A small robot lowers its scoop until this part lies on the table, then drives it under loose pom-poms 35 to 42 mm across. Raised, it is the scoop's front wall.

Datum: the middle of the scoop's lip axle; u towards the outlet, v across, w up from the tray.
- The edge that slides on the table runs straight from (−38.5, −71, 60.5) to (−17, 71, 52).
- Left post: outer face at v −71, with pins at (u, w) = (−32, 62), (−31.7, 54), (−30.9, 30), (−30.6, 22) and (−30.4, 14). Beams and bushes press against this face.
- Right post: inner face at v 79, with a pin at (0, 16) and a bush.
- Pin collars are 5.9 mm across.
- The tray begins at u −3, w 4. No pom-pom may drop between it and this part.
- Wears on the table, so it must be cheap to replace. One a year.

A pom-pom has to ride over the leading edge, so that edge should be as thin as possible. Card 0.2 mm thick does this, costs almost nothing and can be cut and creased again when it wears.

The blade is 48 mm deep. At the left it folds back into a 12 mm flap on the post's outer face; at the right it steps to a small tab on the other post. Holes of 6.2 mm clear the pins' collars, and the beams and bushes trap the card, so it needs no glue.

Behind the blade's lower edge the gap to the tray is 35 mm on the left, enough to lose a small pom-pom. A heel creased inwards along that edge closes most of it, tapering from 28 mm to 9 mm as the gap narrows. The crease also stiffens the blade across its width.

CAD program (build123d, mm):

```python
"""Front panel. The scoop's blade. Beams and bushes trap its two end flaps against the posts."""

import math
from build123d import *

PITCH = 8
BEAM_T = 7.8
CBORE = 6.2
CARD = 0.2
CREASE = 0.4
GATE_AT = (-PITCH, -87, 6)
FAR_FRAME_V = 83
PANEL_NEAR, PANEL_FAR, PANEL_H = (-38.5, 12.5), (-17, 4), 48  # u and lowest w of the front panel's ends
PANEL_RETURN, PANEL_TAB = (-4.5, PITCH), (9, 25)  # its far end
PANEL_HEEL, PANEL_HEEL_ENDS = (28, 9), (15, 4)  # stiffens the blade and shuts the gap to the tray
PANEL_FLAP, PANEL_PINS = 12, (0, 1, 4, 5, 6)


def polar(length, angle, start=(0, 0)):
    return start[0] + length * math.cos(math.radians(angle)), start[1] + length * math.sin(math.radians(angle))


LINK_TURN = math.degrees(math.atan2(4, -3) + math.acos(0.3))
LINK_TIP = polar(3 * PITCH, LINK_TURN, (0, 3 * PITCH))
POST_TURN = math.degrees(math.atan2(LINK_TIP[1] - 7 * PITCH, LINK_TIP[0] + 3 * PITCH))
POST_HOLES = [polar(k * PITCH, POST_TURN, (-3 * PITCH, 7 * PITCH)) for k in range(7)]


def strip(points, t, radius):
    """Section of sheet t thick that lies left of the line through the points, bent to the inner radius at each corner."""
    line = [Vector(p) for p in points]
    normals = [(b - a).normalized().rotate(Axis.Z, 90) for a, b in zip(line, line[1:])]
    corners = list(zip(normals, normals[1:]))
    other = [p + n * t for p, n in zip(line, [normals[0], *[(a + b) / (1 + a.dot(b)) for a, b in corners], normals[-1]])]
    with BuildSketch() as section:
        Polygon(*[(p.X, p.Y) for p in line + other[::-1]], align=None)
        for p, q, (a, b) in zip(line[1:], other[1:], corners):
            outer, inner = (p, q) if a.cross(b).Z > 0 else (q, p)
            fillet(section.vertices().sort_by_distance(outer)[0], radius + t)
            fillet(section.vertices().sort_by_distance(inner)[0], radius)
    return section.sketch


(u0, w0), (u1, w1), v0, tab_v = PANEL_NEAR, PANEL_FAR, GATE_AT[1] + 2 * PITCH - CARD / 2, FAR_FRAME_V - BEAM_T / 2
v1 = tab_v - PANEL_RETURN[1]
section = strip([(PITCH - 2, tab_v), (PANEL_RETURN[0], tab_v), (u1, v1), (u0, v0), (u0 + PANEL_FLAP, v0)], CARD, CREASE)
near, far = Vector(u0, v0, w0 - 1), Vector(u1, v1, w1 - 1)
heel = Plane(origin=near, x_dir=(far - near).cross(Vector(0, 0, 1)), z_dir=near - far)  # x into the scoop, y up the blade
start, end = PANEL_HEEL_ENDS[0], (far - near).length - PANEL_HEEL_ENDS[1]
heel_section = strip([(0, 3), (0, 0), (2, 0)], CARD, CREASE)
with BuildPart() as panel:
    extrude(Pos(0, 0, w1) * section, amount=w0 + PANEL_H - w1, dir=(0, 0, 1))
    with BuildSketch(Plane.YZ):
        stations = (v0 - 1, v0 + 1, v1 - 1, v1 + 1, tab_v - 1, tab_v + 1)
        lower = (w0, w0, w1, w1, PANEL_TAB[0], PANEL_TAB[0])
        upper = (*[w + PANEL_H for w in lower[:4]], PANEL_TAB[1], PANEL_TAB[1])
        Polygon(*zip(stations, lower), *zip(stations[::-1], upper[::-1]), align=None)
    extrude(amount=50, both=True, mode=Mode.INTERSECT)
    extrude(heel.offset(-start) * heel_section, amount=end - start, dir=-heel.z_dir)
    with BuildSketch(Plane(origin=near, x_dir=heel.x_dir, z_dir=heel.y_dir)):
        Polygon((2, start), (PANEL_HEEL[0], start), (PANEL_HEEL[1], end), (2, end), align=None)
    extrude(amount=CARD)
    with BuildSketch(Plane.XZ.offset(-v0)):
        with Locations(*[(GATE_AT[0] + POST_HOLES[k][0], GATE_AT[2] + POST_HOLES[k][1]) for k in PANEL_PINS]):
            Circle(CBORE / 2)
    extrude(amount=1, both=True, mode=Mode.SUBTRACT)
    with BuildSketch(Plane.XZ.offset(-tab_v)):
        with Locations((0, 2 * PITCH)):
            Circle(CBORE / 2)
    extrude(amount=0.5, both=True, mode=Mode.SUBTRACT)

result = panel.part
```
